The front bearings of a 25,000 rpm spindle are fitted to the shaft on the bench, then go into an aluminium housing as a unit. This part holds them. Distances are from the housing's seat face, minus toward the nose.
- Two bearings, 68 mm outside and 12 wide, with a 10 mm spacer between, lie from -3 to 31. Their outer rings must be held at the rear.
- Housing: 74 mm bore from 0 to 35, where the motor room begins; 94.1 mm recess ahead of 0.
- Front cover: closes metal to metal at -6, with a 67.95 mm spigot reaching to -3. Six M4 screws on an 82 mm circle pass through into the housing.
- A 51 mm shaft shoulder turns behind the bearings.
- Side load on the pair: 613 N.
- Bearing bore true to the outside within 0.006.
- 300 a year.

Bearing rings want a round, hard seat that grows with them, which aluminium does not give. The sleeve is 42CrMo4, turned, hardened to 50 HRC, and ground inside and out so that both diameters run true.

Between the 68 mm bearings and the 74 mm housing bore, 3 mm of wall remains. A 93.9 mm flange, 6 thick, is clamped between cover and housing and sets the position along the axis. Six 4.5 mm holes pass the screws.

The 68 bore is 37 deep: 3 mm for the cover's spigot, then 34 for bearings and spacer. At its end a lip, 4 mm long and 62 across inside, stops the outer rings. The lip clears the turning 51 mm shoulder by 5.5 mm.

A 1 mm chamfer at the rear leads the close-fitting sleeve into the housing.

CAD program (OpenSCAD, mm):

```openscad
// Front sleeve, nose end down. Height 0 is the flange's front face; the housing's seat face is at 6.
// Names that end in _Z count from the spindle's nose face, 23 ahead of the seat face.

$fn = 180;
eps = 0.01;

CLEAR_M4 = 4.5;
PLAY = 0.1;
FRONT_D = 68;
FRONT_W = 12;
FRONT_Z = 20;
SPACER_H = 10;
FRONT_END_Z = FRONT_Z + 2 * FRONT_W + SPACER_H;
OUTER_LAND = 62;
SLEEVE_D = 74;
SLEEVE_Z = 17;
SLEEVE_FLANGE = 6;
MOTOR_ROOM_Z = 58;
COVER_D = 94;
COVER_SCREWS = circle_of(41, 6, 30);

SLEEVE_H = MOTOR_ROOM_Z - SLEEVE_Z;
FLANGE_D = COVER_D - PLAY;

// Outside and inside of the sleeve, each as [diameter, height], rising.
SLEEVE_OUT = [
    [FLANGE_D - 2 * 0.5, 0],
    [FLANGE_D, 0.5],
    [FLANGE_D, SLEEVE_FLANGE - 0.5],
    [FLANGE_D - 2 * 0.5, SLEEVE_FLANGE],
    [SLEEVE_D, SLEEVE_FLANGE],
    [SLEEVE_D, SLEEVE_H - 1],
    [SLEEVE_D - 2 * 1, SLEEVE_H]
];
SLEEVE_IN = [
    [FRONT_D + 2 * 0.5, 0],
    [FRONT_D, 0.5],
    [FRONT_D, FRONT_END_Z - SLEEVE_Z],
    [OUTER_LAND, FRONT_END_Z - SLEEVE_Z],
    [OUTER_LAND, SLEEVE_H]
];

function polar(r, angle) = [r * cos(angle), r * sin(angle)];

function circle_of(r, count, start = 0) =
    [for (i = [0 : count - 1]) polar(r, start + 360 * i / count)];

// Half section of a round piece from its outside and inside.
module section(outside, inside) {
    points = concat(outside, [for (i = [len(inside) - 1 : -1 : 0]) inside[i]]);
    polygon([for (p = points) [p[0] / 2, p[1]]]);
}

// Holes between two heights, open at both ends.
module pockets(places, d, z0, z1) {
    for (p = places)
        translate([p[0], p[1], z0 - eps])
            cylinder(d = d, h = z1 - z0 + 2 * eps);
}

difference() {
    rotate_extrude() section(SLEEVE_OUT, SLEEVE_IN);
    pockets(COVER_SCREWS, CLEAR_M4, 0, SLEEVE_FLANGE);
}
```
